A steel blade, 8 mm thick and 100 mm tall, travels up and down a slot closed by two rubber lips that meet in a ridge. Design the piece that parts the lips ahead of the blade, both ways, at up to 0.67 m/s, dry and in coating powder. From the blade's shoulders, which stand 10 mm above and below it, the ridge reaches 11.5 mm forward; the lips' roots lie 14.5 mm either side of the blade's middle. The edge of a plate bolted to one side of the blade stands 20.5 mm ahead of the shoulders, 4 to 12 mm from the blade's middle. The slot has 179 mm free above and below the blade's middle when the lift is at work, and 94 mm when it has overrun as far as its buffers give. It will wear, so it must change without special tools. Sixty machines a year, one each.

Rubber rubbing dry on a steel edge would tear, so the shoe is acetal, which slides without grease. It is 180 mm long and the same at both ends: from a 1 mm nose each side opens over 35 mm to the full 12.5 mm, an angle of 9 degrees, so the lips spread gradually.

A slot through it drops over the blade with 0.25 mm a side, and leaves 2 mm walls. The slot's ends are round, as a cutter leaves them, and it is made 106.5 mm long so that the blade's square corners still fit.

It has no screws. At 20 mm wide it sits between the shoulders and the bolted plate with 0.5 mm of play; taking off that plate frees it. The plate carries the guns, and without them the counterweight outweighs the carriage, so the lift is first parked at the bottom and its counterweight pinned to the mast. At sixty a year a mould wouldn't pay, so slot and outline are milled from a sawn block, which is then turned over and faced free.

CAD program (CadQuery, mm):

```python
"""Blade shoe."""

import cadquery as cq

PLATE_T = 8
BLADE_TIP = 100
SHOE_W = 20
SHOE_WALL = 2
SHOE_PLAY = 0.5
SHOE_FLAT = 110
SHOE_L = 180
SHOE_TIP = 1
SHOE_T = PLATE_T + SHOE_PLAY + 2 * SHOE_WALL


def both_sides(half):
    return half + [(-u, v) for u, v in reversed(half)]


SHOE = both_sides([(SHOE_TIP / 2, -SHOE_L / 2), (SHOE_T / 2, -SHOE_FLAT / 2), (SHOE_T / 2, SHOE_FLAT / 2), (SHOE_TIP / 2, SHOE_L / 2)])

result = (
    cq.Workplane("XZ")
    .polyline(SHOE)
    .close()
    .slot2D(BLADE_TIP - 2 + PLATE_T + SHOE_PLAY, PLATE_T + SHOE_PLAY, 90)
    .extrude(-SHOE_W)
)
```
